Design the shroud around a pool robot's pump propeller. Water comes in from all sides below it and is thrown up through a grille. 20,000 a year, chlorinated water.

Datum: propeller axis, and the top of two plastic posts for ST 3.5 screws, 39 to each side. The propeller is 53 across, sits from 4 to 19 above the datum and turns at 3,200 rpm with up to 0.5 N m. The flat roof of the motor housing is 11.5 below the datum; in front and behind it ends 24 from the axis and rounds off, by 6 mm, into walls 30 from the axis. The grille's underside is 34.3 above it; come close but don't touch. Flow is about 16.5 m³/h. With the filter out, someone could reach in from the side, so no opening there may pass an 8 mm rod.

The gap at the blade tips decides how much water slips back, so the shroud must stay round in water. Glass-filled polypropylene does that and takes no harm from chlorine.

The bore is 55 at the bottom and narrows to 54.2 at the top, which is also its draft. Around the propeller that leaves 0.8 to 1 mm. The mouth is flared by 4 mm a side and rounded, since the water turns in from the side. The tube is 33.9 high and ends 0.4 below the grille.

Twenty ribs hang from the flange to 1 mm above the level of the housing's roof; in front and behind they end past its rounded edge, about 4 mm from it. They are 2.5 wide and leave gaps of 7.4 to 7.7 mm, so the guard costs no extra piece. Ribs 2.2 wide would leave 7.97 mm at their ends, only 0.03 less than the rod, and a moulding scatters by more than that: such a guard might let the rod through.

Two ears take the screws. If the water's swirl passed on the full 0.5 N m, each would carry 0.5 / 0.078 = 6.4 N.

CAD program (CadQuery, mm):

```python
"""Duct."""

import cadquery as cq

DRAFT = 0.6
SIDES = (1, -1)
CLEAR_M = 3.9
THIN = 2.5
GRILLE_Z = 224.3
DOME_TOP = 175.5
DUCT_Z = 187
DUCT_X = 39
DUCT_BORE = 55

DUCT_H = GRILLE_Z - 3.4 - DUCT_Z

r = DUCT_BORE / 2
duct = (
    cq.Workplane("XZ")
    .polyline([(r + 4, 0), (r + 7.4, 0), (r + 7.4, THIN), (r + 2.5, THIN + 1.5), (r + 2.1, DUCT_H), (r - 0.4, DUCT_H), (r, 3)])
    .close()
    .revolve(360, (0, 0), (0, 1))
    .edges(cq.selectors.RadiusNthSelector(1))
    .fillet(3)
)

ear_x0, ear_x1 = r + 4.5, DUCT_X + 5
ears = (
    cq.Workplane("XY")
    .pushPoints([(s * (ear_x0 + ear_x1) / 2, 0) for s in SIDES])
    .rect(ear_x1 - ear_x0, 12)
    .extrude(THIN)
    .edges("|Z")
    .fillet(4)
)

# finger guard: its gaps, widest at the ribs' ends, stop an 8 mm rod
rib_x0, rib_x1 = r + 4.1, r + 7.2
ribs = (
    cq.Workplane("XY")
    .polarArray((rib_x0 + rib_x1) / 2, 9, 360, 20)
    .rect(rib_x1 - rib_x0, 2.5)
    .extrude(DUCT_Z - DOME_TOP - 1, taper=DRAFT)
    .mirror("XY")
)

holes = (
    cq.Workplane("XY")
    .pushPoints([(s * DUCT_X, 0) for s in SIDES])
    .circle(CLEAR_M / 2)
    .extrude(THIN)
)

result = duct.union(ears).union(ribs).cut(holes)
```
